Between a 40 mm fan's outlet face and a faceplate there is an 8.95 mm space, where this piece must ground the module's front to the plated roof and floor of its bay, 42.3 ± 0.1 mm high and 42.4 mm wide, as the module slides in fan first and out again. It is clamped against the fan by four 5.4 mm spacers on a 32 mm square round the fan's axis, with screws of 2.86 mm body and M3 thread through them, and must leave the fan's 38 mm air opening practically free. Contacts may be no more than 12 mm apart along roof and floor, and the yearly need is 100,000.

I make it a channel of 0.15 mm stainless spring steel 301 from a progressive die: a flat web on the fan, and a flange above and below that ends 0.25 mm short of the faceplate. The web has a 37.5 mm air hole, and 3.2 mm holes close on the screws, which centre the contacts.

Each flange has three fingers, 3.2 mm wide at 14 mm pitch, so the gaps are 10.8 mm. They are rooted at the fan end and rise at 20°, and the far side falls at the same angle, so they ride over the bay's edge both ways. Free, they measure 43.0 mm over the crests; the bay presses each in by about 0.36 mm, and 0.45 mm remains before it reaches the flange. Stress and wear are still to be tested.

The flanges are as wide as the fan at the web and flare at 15° to 42 mm, which leads them into the bay.

The part in FreeCAD (millimetres):

```python
"""EMI spring shield. The web lies on z = 0, against the fan; the flanges rise toward the faceplate."""

import FreeCAD as App
import Part
from FreeCAD import Vector
from math import cos, radians, sin, tan

M3_CLOSE = 3.2
FAN = 40
FAN_HOLES = 32
SHIELD_T, SHIELD_R, SHIELD_W, SHIELD_H, SHIELD_L = 0.15, 0.8, 42, 41.4, 8.7
SHIELD_LEAD = 15  # degrees: the web is flush with the fan's sides, and the flanges widen from it to lead into the bay
SHIELD_BORE = 37.5  # air opening
WINDOW_W, WINDOW_FROM, WINDOW_TO, FINGER_W, FINGER_PITCH, FINGERS = 5.2, 1.25, 8, 3.2, 14, 3
FINGER_FLAT, FINGER_RISE, FINGER_FALL, FINGER_ANGLE, CREST_R, FINGER_TIP_R = 1.4, 1.85, 1.3, 20, 2, 1.2

start, flare = SHIELD_R + SHIELD_T, (SHIELD_W - FAN) / 2
web = SHIELD_H / 2 - start
finger_xs = [(i - (FINGERS - 1) / 2) * FINGER_PITCH for i in range(FINGERS)]


def edges_across(shape, above=-1):
    """Edges through the thickness of the sheet, above a height."""
    return [e for e in shape.Edges if e.Length < 1.01 * SHIELD_T and e.CenterOfMass.z > above]


def shield_side():
    """A flange of the shield with its windows, standing on the end of its bend."""
    y = SHIELD_H / 2 - SHIELD_T
    lead = start + flare / tan(radians(SHIELD_LEAD))
    windows = []
    for x in finger_xs:
        window = Part.makeBox(WINDOW_W, SHIELD_T, WINDOW_TO - WINDOW_FROM, Vector(x - WINDOW_W / 2, y, WINDOW_FROM))
        windows.append(window.makeFillet(0.4, edges_across(window)))
    outline = [
        (-FAN / 2, start), (FAN / 2, start), (SHIELD_W / 2, lead),
        (SHIELD_W / 2, SHIELD_L), (-SHIELD_W / 2, SHIELD_L), (-SHIELD_W / 2, lead),
        (-FAN / 2, start),
    ]
    flange = Part.Face(Part.makePolygon([Vector(x, y, z) for x, z in outline])).extrude(Vector(0, SHIELD_T, 0))
    return flange.makeFillet(0.5, edges_across(flange, SHIELD_L - 0.01)).cut(windows)


def finger_line(depth):
    """Points along a side of a finger, from its root to its tip, at a depth below its outer face."""
    a = radians(FINGER_ANGLE)
    y, z = SHIELD_H / 2, WINDOW_FROM + FINGER_FLAT
    r, crest = SHIELD_R + depth, CREST_R + SHIELD_T - depth
    bend_mid = (y + SHIELD_R - r * cos(a / 2), z + r * sin(a / 2))
    bend_end = (y + SHIELD_R - r * cos(a), z + r * sin(a))
    crest_start = (bend_end[0] + FINGER_RISE * sin(a), bend_end[1] + FINGER_RISE * cos(a))
    crest_mid = (crest_start[0] + crest * (1 - cos(a)), crest_start[1] + crest * sin(a))
    crest_end = (crest_start[0], crest_start[1] + 2 * crest * sin(a))
    tip = (crest_end[0] - FINGER_FALL * sin(a), crest_end[1] + FINGER_FALL * cos(a))
    line = [(y - depth, WINDOW_FROM), (y - depth, z), bend_mid, bend_end, crest_start, crest_mid, crest_end, tip]
    return [Vector(-FINGER_W / 2, *point) for point in line]


outer, inner = finger_line(0), finger_line(SHIELD_T)
finger_wire = Part.Wire([
    Part.makeLine(outer[0], outer[1]),
    Part.Arc(outer[1], outer[2], outer[3]).toShape(),
    Part.makeLine(outer[3], outer[4]),
    Part.Arc(outer[4], outer[5], outer[6]).toShape(),
    Part.makeLine(outer[6], outer[7]),
    Part.makeLine(outer[7], inner[7]),
    Part.makeLine(inner[7], inner[6]),
    Part.Arc(inner[6], inner[5], inner[4]).toShape(),
    Part.makeLine(inner[4], inner[3]),
    Part.Arc(inner[3], inner[2], inner[1]).toShape(),
    Part.makeLine(inner[1], inner[0]),
    Part.makeLine(inner[0], outer[0]),
])
finger = Part.Face(finger_wire).extrude(Vector(FINGER_W, 0, 0))
finger = finger.makeFillet(FINGER_TIP_R, edges_across(finger, outer[6].z))
fingers = [finger.translated(Vector(x, 0, 0)) for x in finger_xs]

# half of the web, with its bend
s45 = sin(radians(45))
points = [
    Vector(-FAN / 2, y, z)
    for y, z in [
        (0, 0),
        (web, 0),
        (web + start * s45, start - start * s45),
        (SHIELD_H / 2, start),
        (SHIELD_H / 2 - SHIELD_T, start),
        (web + SHIELD_R * s45, start - SHIELD_R * s45),
        (web, SHIELD_T),
        (0, SHIELD_T),
    ]
]
web_wire = Part.Wire([
    Part.makeLine(points[0], points[1]),
    Part.Arc(points[1], points[2], points[3]).toShape(),
    Part.makeLine(points[3], points[4]),
    Part.Arc(points[4], points[5], points[6]).toShape(),
    Part.makeLine(points[6], points[7]),
    Part.makeLine(points[7], points[0]),
])
half = Part.Face(web_wire).extrude(Vector(FAN, 0, 0)).multiFuse([shield_side()] + fingers)
shield = half.fuse(half.mirror(Vector(0, 0, 0), Vector(0, 1, 0))).removeSplitter()

bore = Part.makeCylinder(SHIELD_BORE / 2, SHIELD_T)
# close on the screws, which centre the fingers
screws = [
    Part.makeCylinder(M3_CLOSE / 2, SHIELD_T, Vector(x, y, 0))
    for x in (-FAN_HOLES / 2, FAN_HOLES / 2)
    for y in (-FAN_HOLES / 2, FAN_HOLES / 2)
]

result = shield.cut([bore] + screws)
Part.show(result)
```
